- Last gear and output shaft of a steering servo; also turns the potentiometer and ends the travel.
- Datum: its axis; z = 0 at the top of the fixed 5.4 mm spigot it rides on. The spigot's wider foot is at z = -3.2.
- Driven by a 10-tooth pinion, module 0.6, 20°, shift 0.35, centres 11.3 mm toward -y, z = -1.0 to 4.6; ratio 2.7. Above that pinion a wheel of radius 7.42 turns.
- Potentiometer shaft: 3.0 mm, 2.3 over the flat (toward +x at mid-travel), tip at z = 4.0.
- Bush: bore 6.0, z = 8.5 to 11.0. Case top: z = 12.0.
- Fixed stops at ±100° from +y: from radius 4.6 outward, z = 4.8 upward, faces 1.3 mm from the radial line.
- Horn: 25-tooth spline 5.9 mm, screw 2.6 x 8.
- Loads: 0.37 N m, 18.5 N sideways and 50 N down at the spline.
- Side walls at radius 8.9. Greased. 100,000 a year.

Gear, shaft, socket and stop share one axis, so they are one acetal moulding; acetal runs greased on spigot and bush.

The ratio gives 27 teeth. At stall they carry 0.37 / 0.00825 = 45 N. On a 5.2 mm face that is 14 MPa, or about 47 MPa with form and notch, below acetal's 65 MPa. The wheel is 17.3 mm across and just clears the walls. A 2.2 mm web keeps the section even.

The hub is 7.2 mm across above the wheel, to pass the neighbouring gear. The lower bore has 0.06 mm of play and the 5.96 mm journal 0.04 mm. A D socket takes the potentiometer one way only; three ribs grip its shaft by 0.04 mm and take out the play. The socket runs deeper than the shaft, which cores the thick hub.

The 2.6 mm tab overlaps the stops by 3.0 mm in height. Three gates feed the hub from below, in dimples.

The part in CadQuery (millimetres):

```python
"""Output gear; z = 0 is the underside of its hub, 2.9 mm below the brief's datum."""

import math
import cadquery as cq

DRAFT, FREE_DRAFT = 0.5, 3
SLOPE = math.tan(math.radians(DRAFT))
LEAD_IN = 0.3
COVER_H, MIDDLE_H = 5.7, 20.6
SEAM_Z = COVER_H + MIDDLE_H
INSIDE_R = 0.5
MODULE, PINION, WHEEL, CENTRES, SHIFT, ADDENDUM, BACKLASH = 0.6, 10, 27, 11.3, 0.35, 0.9, 0
PRESSURE_ANGLE, ROOT_CLEARANCE = 20, 0.25  # the clearance is in modules
JOURNAL_PLAY = 0.04
SPIGOT_PLAY = 0.06
END_FLOAT = 0.2
WHEEL_GAP = 0.3
STEP_TOP = 13.5
SEAT_Z = 10.0
THRUST_TOP = 17.8
SPIGOT_D = 5.4
SPIGOT_TOP = 22.1
SEAT_PLAY = 0.15
POT_SHAFT_D = 3.0
POT_OVER_FLAT = 2.3
GEAR_1_FACE = 1.6
GEAR_1_RECESS_H = 0.6
GEAR_2_FACE = 1.7
WHEEL_FACE, PINION_OVER = 5.2, 0.1  # the output wheel, and by how much the driving pinion begins below it
GEAR_1_H = GEAR_1_FACE + GEAR_2_FACE + 2 * WHEEL_GAP
GEAR_1_Z = COVER_H + THRUST_TOP - GEAR_1_RECESS_H
GEAR_3_Z = GEAR_1_Z + GEAR_1_H
GATES = 3
DIMPLE_D = 1.5
DIMPLE_H = 0.2
OUTPUT_GATE_R = 3.9
HUB_D, LOWER_HUB_D, HUB_BORE_DEPTH, WEB_T, RECESS_D = 7.2, 9.6, 2.9, 2.2, 12.2
TAB_W, TAB_R, TAB_H = 2.6, 6.9, 3.5
SOCKET_DEPTH, GRIP_RIB_D, GRIP_RIB_PITCH, GRIP = 6.8, 0.8, 1.5, 0.04  # as moulded, each rib stands GRIP into the potentiometer's shaft
SPLINE_TEETH, SPLINE_D, SPLINE_ROOT_D, SPLINE_L, SPLINE_CHAMFER = 25, 5.9, 5.45, 4.1, 0.45  # standard 25-tooth servo spline
HORN_HOLE_D, HORN_HOLE_L = 2.1, 8.0  # pilot for a 2.6 x 8 horn screw
OUTPUT_Z = COVER_H + SPIGOT_TOP - HUB_BORE_DEPTH
WHEEL_Z = GEAR_3_Z + PINION_OVER - OUTPUT_Z
BUSH_BORE = 6.0
JOURNAL_D = BUSH_BORE - JOURNAL_PLAY


def level(z):
    return cq.Workplane("XY", origin=(0, 0, z))


def disc(z, d, height, taper=None, spots=((0, 0),)):
    return level(z).pushPoints(spots).circle(d / 2).extrude(height, taper=taper)


def lead_in(z, d, way, size=LEAD_IN):
    """Cone that chamfers the mouth of a hole at height z; way is +1 where the hole runs upward from its mouth."""
    return disc(z, d + 2 * size, way * size, 45)


def polar(radius, angle):
    return radius * math.cos(angle), radius * math.sin(angle)


def involute(angle):
    return math.tan(angle) - angle


def wheel_shift():
    """The profile shift that closes the mesh at its centres."""
    pressure, count = math.radians(PRESSURE_ANGLE), PINION + WHEEL
    working = math.acos(MODULE * count / 2 * math.cos(pressure) / CENTRES)
    return (involute(working) - involute(pressure)) * count / 2 / math.tan(pressure) - SHIFT


def root_radius(count, shift):
    return MODULE * (count / 2 + shift - ADDENDUM - ROOT_CLEARANCE)


def wheel_tip_r():
    return CENTRES - root_radius(PINION, SHIFT) - MODULE * ROOT_CLEARANCE


def teeth(z, count, shift, tip_r, backlash, turn):
    """Involute spur teeth; one full radius joins the two flanks of each gap. One tooth lies turn pitches from -y."""
    pressure, pitch = math.radians(PRESSURE_ANGLE), 2 * math.pi / count
    base_r, root_r = MODULE * count / 2 * math.cos(pressure), root_radius(count, shift)
    half_tooth = (math.pi / 2 + 2 * shift * math.tan(pressure) - backlash / MODULE) / count + involute(pressure)
    half_gap, fillet_r = pitch / 2 - half_tooth, MODULE
    for _ in range(40):
        lean = math.acos(base_r / (root_r + fillet_r))
        fillet_r = base_r * (involute(lean) + half_gap)
    first, last = lean - half_gap, math.tan(math.acos(base_r / tip_r))
    rolls = [first + (last - first) * k / 5 for k in range(6)]
    flank = [(base_r * math.hypot(1, roll), half_tooth - roll + math.atan(roll)) for roll in rolls]
    outline = level(z).moveTo(*polar(flank[0][0], -math.pi / 2 + turn * pitch - flank[0][1]))
    for k in range(count):
        middle = -math.pi / 2 + (k + turn) * pitch
        rising, falling = ([polar(r, middle + side * half) for r, half in flank] for side in (-1, 1))
        outline = (
            outline.spline(rising[1:], includeCurrent=True)
            .threePointArc(polar(tip_r, middle), falling[-1])
            .spline(falling[-2::-1], includeCurrent=True)
            .threePointArc(polar(root_r, middle + pitch / 2), polar(flank[0][0], middle + pitch - flank[0][1]))
        )
    return outline.close()


def flatted(z, play=0.0):
    """The D section of the potentiometer's shaft; its flat looks to +x at mid-travel."""
    radius, flat = POT_SHAFT_D / 2 + play, POT_OVER_FLAT - POT_SHAFT_D / 2 + play
    half = math.sqrt(radius**2 - flat**2)
    return level(z).moveTo(flat, half).threePointArc((-radius, 0), (flat, -half)).close()


wheel_top, recess = WHEEL_Z + WHEEL_FACE, (WHEEL_FACE - WEB_T) / 2
shoulder, spline_z = SEAM_Z + SEAT_Z - END_FLOAT - OUTPUT_Z, SEAM_Z + STEP_TOP - OUTPUT_Z
top, hub_bore = spline_z + SPLINE_L, SPIGOT_D + SPIGOT_PLAY
web_faces = (WHEEL_Z + recess, wheel_top - recess)

# Wheel with a middle web, its hub and the stop tab
part = (
    teeth(WHEEL_Z, WHEEL, wheel_shift(), wheel_tip_r(), BACKLASH, 0.5)
    .extrude(WHEEL_FACE)
    .cut(disc(WHEEL_Z, RECESS_D, recess, FREE_DRAFT))
    .cut(disc(wheel_top, RECESS_D, -recess, FREE_DRAFT))
    .union(disc(WHEEL_Z + recess, LOWER_HUB_D, -WHEEL_Z - recess, DRAFT))
    .union(disc(wheel_top - recess, HUB_D, shoulder - wheel_top + recess, DRAFT))
)
part = (
    part.edges()
    .filter(lambda e: min(abs(e.Center().z - z) for z in web_faces) < 1e-3)
    .fillet(INSIDE_R)
)
# The hollows round the gear's gates
dimples = level(0).polarArray(OUTPUT_GATE_R, 90, 360, GATES).circle(DIMPLE_D / 2).extrude(DIMPLE_H, taper=20)
tab = level(wheel_top - recess).center(0, TAB_R / 2).rect(TAB_W, TAB_R).extrude(recess + TAB_H, taper=DRAFT)
part = part.cut(dimples).union(tab)

# Journal and spline
part = part.union(disc(shoulder, JOURNAL_D, spline_z - shoulder))
quarter, flank_r = math.pi / 2 / SPLINE_TEETH, (SPLINE_D + SPLINE_ROOT_D) / 4
spline = level(spline_z).moveTo(*polar(flank_r, -quarter))
for k in range(2 * SPLINE_TEETH):
    crest = polar((SPLINE_ROOT_D if k % 2 else SPLINE_D) / 2, 2 * k * quarter)
    spline = spline.threePointArc(crest, polar(flank_r, (2 * k + 1) * quarter))
part = part.union(spline.close().extrude(SPLINE_L))
spline_chamfer = (
    cq.Workplane("XZ")
    .polyline([
        (SPLINE_D / 2 - SPLINE_CHAMFER, top),
        (SPLINE_D / 2 + SPLINE_CHAMFER, top - 2 * SPLINE_CHAMFER),
        (SPLINE_D / 2 + SPLINE_CHAMFER, top),
    ])
    .close()
    .revolve(360, (0, 0, 0), (0, 1, 0))
)
part = (
    part.cut(spline_chamfer)
    .cut(disc(top, HORN_HOLE_D + HORN_HOLE_L * SLOPE, -HORN_HOLE_L, DRAFT))
    .cut(lead_in(top, HORN_HOLE_D, -1))
)

# Bore for the fixed spigot; above it a D socket cores the hub, and its three ribs grip the potentiometer's shaft
part = (
    part.cut(disc(0, hub_bore, HUB_BORE_DEPTH))
    .cut(lead_in(0, hub_bore, 1))
    .cut(flatted(HUB_BORE_DEPTH, SEAT_PLAY).extrude(SOCKET_DEPTH, taper=DRAFT))
)
rib_out = GRIP_RIB_D / 2 - GRIP
flat_x = POT_OVER_FLAT - POT_SHAFT_D / 2 + rib_out
rib_spots = [(flat_x, -GRIP_RIB_PITCH / 2), (flat_x, GRIP_RIB_PITCH / 2), (-POT_SHAFT_D / 2 - rib_out, 0)]
rib_start = HUB_BORE_DEPTH + 3 * LEAD_IN
part = (
    part.union(disc(rib_start, GRIP_RIB_D, HUB_BORE_DEPTH + SOCKET_DEPTH - rib_start, spots=rib_spots))
    .union(disc(rib_start, GRIP_RIB_D, -2 * LEAD_IN, 25, rib_spots))
    .cut(flatted(HUB_BORE_DEPTH, SEAT_PLAY + LEAD_IN).extrude(LEAD_IN, taper=44))
)

result = part
```
